Two of these drive the legs of a walking toy, one on each flank of its gearbox: 200,000 a year. Each carries the toy's weight, 0.6 N acting at the middle plane, at up to 70 rpm and 10 mN m.

Distances are outward from the gearbox's middle plane.
- Shaft: hexagon, 1.8 mm across flats, ending at 14.5 mm. The buyer pushes the crank on by hand, and the shaft has no other bearing on this side.
- Case: a 4.2 mm bore round the shaft, open at 10.5 mm, floor at 7.7 mm.
- Leg: turns on the crank 4.3 mm off the shaft's axis. Its 4.65 mm bore runs from 15.3 to 22.6 mm, then opens into a 6.8 mm recess too deep for fingers.

The leg must snap on, stay on while walking, and come off with a firm straight pull. Between case and leg, keep within 11 mm of the shaft's axis.

One ABS moulding is crank, bearing and leg retainer. An 18 mm rimmed disc carries a hollow boss with 1.2 mm walls, and a 4.0 mm sleeve runs 2.6 mm into the case as the shaft's journal.

The hexagon bore is 6.6 mm deep and ends on a shoulder. Ridges on its flats grip only the last 1.2 mm, to keep the push light.

The leg's pin is 4.4 mm thick, with 0.25 mm of play. Weight bends its root by 0.6 N × 15 mm = 9 N mm, under 2 MPa. It is bored out, and two slits 6 mm deep part a springy tongue from it. The tongue's 0.5 mm barb snaps out behind the leg's bore with 0.35 mm of float.

Since no finger reaches the barb, its back slopes at 60° and the tongue gives way to a pull. A window through the disc lets the mould form the barb's underside without a slide.

The model, in FreeCAD:

```python
"""Crank. A rimmed disc with a hollow, egg-shaped boss and a sleeve that runs in the case; its pin lies on +x."""

import math
import FreeCAD as App
import Part
from FreeCAD import Vector

WALL = 1.2
DRAFT = 1.0
FINE_DRAFT = 0.5  # ribs, posts and bores
GRIP = 0.1  # push fits, across narrow lands and ridges that crush
GRIP_LENGTH, GUIDE_PLAY = 1.2, 0.05  # a bore that the buyer pushes on grips so far back from the pin's tip
FLOAT = 0.1  # end float
LEAD_IN = 0.3
EDGE_R = 0.8
THROW = 4.3
HUB_D = 4.0
HEX_FLATS, LONG_SHAFT_LENGTH = 1.8, 29.0
HEX_RIDGE = 0.4  # width of the ridge on each flat of a hexagon bore


def polar(length, angle, origin=(0, 0)):
    return (origin[0] + length * math.cos(math.radians(angle)), origin[1] + length * math.sin(math.radians(angle)))


def bearing(a, b):
    return math.degrees(math.atan2(b[1] - a[1], b[0] - a[0]))


def turned(point, angle, origin=(0, 0)):
    return polar(math.hypot(*point[:2]), bearing((0, 0), point) + angle, origin)


RELIEF = 0.5  # height of the disc's rim
POST_D, POST_BORE = 4.4, 2.2
TONGUE_SLIT = 0.7
TONGUE_ANGLE = 45
BARB, BARB_WIDTH, BARB_LENGTH, BARB_FLOAT = 0.5, 2.4, 1.4, 0.15
HIP_BARB_ANGLE, HIP_SLIT_DEPTH = 60, 6.0  # a crank pin's barb lies deep in the thigh: its back slopes and lets go to a pull on the leg
CRANK_D, CRANK_Z, CRANK_BOSS_Z, CRANK_PIN_WINDOW = 18.0, 10.7, 15.1, 3.1
CRANK_SLEEVE_Z = 7.9  # the hub runs on into the case and is the journal
CRANK_VENT_D = 1.0  # the shaft's end stops on the shoulder round it
CRANK_BOSS = [(-4.8, -5.6, 4.6), (7.4, -4.6, 3.6), (7.4, 4.6, 3.6), (-4.8, 5.6, 4.6)]
HIP_RECESS_Z = 22.6
HIP_BARB_RISE = (BARB - FLOAT) / math.tan(math.radians(HIP_BARB_ANGLE))


def sketch(shape, z=0.0, inset=0.0):
    """A circle or an outline with round corners at height z, drawn in by inset."""
    if isinstance(shape, tuple):
        return Part.Wire([Part.makeCircle(shape[2] / 2 - inset, Vector(shape[0], shape[1], z))])
    if sum(a[0] * b[1] - a[1] * b[0] for a, b in zip(shape, shape[1:] + shape[:1])) < 0:
        shape = shape[::-1]
    points, corners = [Vector(corner[0], corner[1], z) for corner in shape], []
    for k, point in enumerate(points):
        come = (point - points[k - 1]).normalize()
        go = (points[(k + 1) % len(points)] - point).normalize()
        turn = math.atan2(come.cross(go).z, come.dot(go))
        inward = Vector(0, 0, 1).cross(come + go).normalize()
        corner = point + inward * (inset / math.cos(turn / 2))
        if len(shape[k]) > 2 and shape[k][2]:
            radius = max(shape[k][2] - math.copysign(1, turn) * inset, 0.2)
            leg, rise = radius * math.tan(abs(turn) / 2), math.copysign(radius / math.cos(turn / 2) - radius, turn)
            corners.append([corner - come * leg, corner + inward * rise, corner + go * leg])
        else:
            corners.append([corner])
    edges = []
    for corner, following in zip(corners, corners[1:] + corners[:1]):
        if len(corner) > 1:
            edges.append(Part.Arc(*corner).toShape())
        edges.append(Part.LineSegment(corner[-1], following[0]).toShape())
    return Part.Wire(edges)


def drafted(shape, root, tip, draft=DRAFT, inset=0.0):
    """The shape extruded from root to tip, where it is smaller by the draft."""
    foot = sketch(shape, root, inset)
    if not draft:
        return Part.Face(foot).extrude(Vector(0, 0, tip - root))
    return Part.makeLoft([foot, sketch(shape, tip, inset + taper(tip - root, draft))], True, True)


def taper(length, draft=DRAFT):
    return abs(length) * math.tan(math.radians(draft))


def peg(shape, root, tip, draft):
    """A pin with a chamfered tip."""
    neck = tip - math.copysign(LEAD_IN, tip - root)
    return drafted(shape, root, neck, draft).fuse(drafted(shape, neck, tip, 35, taper(neck - root, draft)))


def rectangle(x0, x1, y0, y1, radius=0):
    return [(x0, y0, radius), (x1, y0, radius), (x1, y1, radius), (x0, y1, radius)]


def ridged_hexagon(flats, grip=GRIP):
    """A hole that grips a hexagon shaft on a ridge along each flat; the flats carry the torque."""
    wide = max(flats, flats - grip)
    flat = [(wide / 2, -HEX_RIDGE / 2), ((flats - grip) / 2, 0), (wide / 2, HEX_RIDGE / 2), polar(wide / math.sqrt(3), 30)]
    return [corner for k in range(6) for corner in placed(flat, 30 + 60 * k)]


def hexagon_bore(part, mouth, floor):
    """A guide from the mouth, then a ramp up to the lands, which grip the shaft near its tip and run on to the floor."""
    seat, guide = ridged_hexagon(HEX_FLATS), ridged_hexagon(HEX_FLATS, grip=-GUIDE_PLAY)
    lands = floor - GRIP_LENGTH
    ramp = lands - LEAD_IN
    part = part.cut(drafted(guide, mouth, ramp, 0))
    part = part.cut(Part.makeLoft([sketch(guide, ramp), sketch(seat, lands)], True, True))
    part = part.cut(drafted(seat, lands, floor, 0))
    return part.cut(drafted((0, 0, HEX_FLATS + 2 * LEAD_IN), mouth, mouth + LEAD_IN + FLOAT, 45))


def placed(shape, angle, origin=(0, 0)):
    """The circle or outline turned about its origin and moved."""
    return (*turned(shape, angle, origin), *shape[2:]) if isinstance(shape, tuple) else [placed(corner, angle, origin) for corner in shape]


def slit_bore(part, centre, tip, floor, slit_end):
    """A post's bore, and the two slits that part a tongue from its +y side."""
    part = part.cut(drafted((*centre, POST_BORE), tip, floor, FINE_DRAFT))
    for way in (1, -1):
        slit = placed(rectangle(0, POST_D / 2 + BARB, -TONGUE_SLIT / 2, TONGUE_SLIT / 2), 90 + way * TONGUE_ANGLE, centre)
        part = part.cut(drafted(slit, tip, slit_end, FINE_DRAFT))
    return part


def barb_window(centre, start, catch, reach):
    """The room along a tongue, through which the core reaches up to the barb."""
    x, y = centre
    half = BARB_WIDTH / 2 + 2 * FLOAT
    window = [(x - half, y), (x + half, y), (x + half, y + reach, EDGE_R), (x - half, y + reach, EDGE_R)]
    return drafted(window, catch, start, -FINE_DRAFT).cut(drafted((x, y, POST_D - 2 * FLOAT), catch, start, FINE_DRAFT))


def snap_post(part, centre, root, hub_end, window_start, window_reach):
    """A hollow pivot whose tongue snaps out behind the hub that turns on it; the hub pulls off, as the barb's back slopes."""
    x, y = centre
    catch = hub_end + BARB_FLOAT
    crest, tip, barb = catch + HIP_BARB_RISE, catch + BARB_LENGTH, (x, y + BARB, POST_D)
    part = part.fuse(peg((x, y, POST_D), root - WALL / 2, tip, FINE_DRAFT))
    part = part.cut(barb_window(centre, window_start, crest, window_reach))
    ramp = drafted(barb, crest, crest + LEAD_IN, 0).fuse(drafted(barb, crest + LEAD_IN, tip, 35))
    ramp = ramp.fuse(drafted(barb, crest, catch - LEAD_IN, HIP_BARB_ANGLE))
    part = part.fuse(ramp.common(drafted(rectangle(x - BARB_WIDTH / 2, x + BARB_WIDTH / 2, y, y + POST_D), root, tip, 0)))
    return slit_bore(part, centre, tip, root, tip - HIP_SLIT_DEPTH)


top = CRANK_Z + WALL
crank = drafted((0, 0, CRANK_D), CRANK_Z, top + RELIEF)
crank = crank.cut(drafted((0, 0, CRANK_D - 2 * WALL), top + RELIEF, top))
crank = crank.fuse(drafted(CRANK_BOSS, top, CRANK_BOSS_Z - LEAD_IN))
crank = crank.fuse(drafted(CRANK_BOSS, CRANK_BOSS_Z - LEAD_IN, CRANK_BOSS_Z, 45, taper(CRANK_BOSS_Z - LEAD_IN - top)))
crank = crank.cut(drafted(CRANK_BOSS, CRANK_Z, CRANK_BOSS_Z - WALL, inset=WALL))
crank = crank.fuse(drafted((0, 0, HUB_D), CRANK_Z, CRANK_BOSS_Z - WALL, -DRAFT))
crank = crank.fuse(peg((0, 0, HUB_D), CRANK_Z, CRANK_SLEEVE_Z, FINE_DRAFT))
crank = snap_post(crank, (THROW, 0), CRANK_BOSS_Z, HIP_RECESS_Z, CRANK_Z, CRANK_PIN_WINDOW)
crank = hexagon_bore(crank, CRANK_SLEEVE_Z, LONG_SHAFT_LENGTH / 2)
crank = crank.cut(drafted((0, 0, CRANK_VENT_D), CRANK_Z, CRANK_BOSS_Z, 0))

result = crank.removeSplitter()
Part.show(result)
```
